- Door through which staff change tubing in a shielded tower; it is also the face that carries the maker's name.
- Datum: tower front, x from its middle, z from the floor. The tower is 310 mm wide.
- Opening to cover: x -137 to 135, z 738 to 926.
- Lift-off hinges, 6 mm barrels on 3 mm pins, sit on the tower's left side wall, 14 mm behind the front, at z 776 and 906. Each half is 20 mm long, and the door rises 14 mm to come off.
- Above, a cap's rim begins at z = 938. Below, another cabinet's cap ends at z = 716.
- A lead panel, 10 mm thick and 5.6 kg, is bonded inside and fills the opening.
- The door has no lock of its own: a keeper welded inside it, at x 130, z 830, takes a bolt on the tower's side door.
- Name plate 75 x 46 mm, centred at x -5, z 897, with 2 mm rivets on 67 x 38.
- Opens 93 degrees; wiped daily.
- Quantity: 60 a year.

The opening takes most of the tower's width, so the hinges are on the side wall and the door has to come round the corner to them. One fold does it: a face 310.5 mm wide with a return that ends at the hinge line, 14 mm behind the front. The return also stiffens the hinge edge.

The door weighs 5.6 kg of lead plus 1.1 kg of steel. With 66 N acting 155 mm from the hinges, 130 mm apart, each hinge sees 66 x 155 / 130 = 79 N sideways. 2 mm DC01 gives their welds more metal than cabinet sheet would.

It is 208 mm high, from z 728 to 936. That laps the opening by 10 mm above and below, and clears the rim above by 2 mm and the cap below by 12.

Notches 57 mm long in the return let the hinges sink into its edge and still lift off, but only once the cap above is taken off: the upper hinge ends at z 926, 12 mm under the rim, and has to rise 14. Four 2.3 mm holes take the name plate's rivets.

The model, in CadQuery:

```python
"""Front door. As wide as the tower and tucked under its cap, it is the face that carries the name plate. Here z = 0 is the tower's foot, 142 above the floor."""

import cadquery as cq

SHEET = 1.5
HEAVY_SHEET = 2

BASE_TOP = 142
CABINET_W = 310
NAME_PLATE = (75, 46)
NAME_PLATE_AT = (-5, 755)
HINGE_D = 6
HINGE_L = 20
HINGE_LIFT = 14
FRONT_DOOR = dict(z=728, w=14, h=208, hinges=(48, 178))  # the tube set is changed through it; it wraps round the left corner by w


def hinge_notches(door):
    """The hinges are sunk in the leaf's edge, with room to lift off."""
    return (
        cq.Sketch()
        .push([(0, z - HINGE_LIFT / 2 - 0.5) for z in door["hinges"]])
        .rect(HINGE_D + 2, 2 * HINGE_L + HINGE_LIFT + 3)
        .reset()
        .vertices()
        .fillet(1)
    )


x, t, low = CABINET_W / 2, HEAVY_SHEET, FRONT_DOOR["z"] - BASE_TOP
middle = low + FRONT_DOOR["h"] / 2

door = (
    cq.Workplane("XY", origin=(0, 0, low))
    .polyline([
        (-x - t, FRONT_DOOR["w"]),
        (-x - t, -t),
        (x - SHEET, -t),
        (x - SHEET, 0),
        (-x, 0),
        (-x, FRONT_DOOR["w"]),
    ])
    .close()
    .extrude(FRONT_DOOR["h"])
    .edges(cq.selectors.NearestToPointSelector((-x, 0, middle)))
    .fillet(t)
    .edges(cq.selectors.NearestToPointSelector((-x - t, -t, middle)))
    .fillet(2 * t)
)

hinge_side = cq.Plane(origin=(-x - t, FRONT_DOOR["w"], low), xDir=(0, -1, 0), normal=(-1, 0, 0))
notches = cq.Workplane(hinge_side).placeSketch(hinge_notches(FRONT_DOOR)).extrude(-t)
door = door.cut(notches)

rivet_holes = (
    cq.Workplane("XZ", origin=(NAME_PLATE_AT[0], -t, NAME_PLATE_AT[1]))
    .rarray(NAME_PLATE[0] - 8, NAME_PLATE[1] - 8, 2, 2)
    .circle(2.3 / 2)
    .extrude(-t)
)
door = door.cut(rivet_holes)

result = door
```
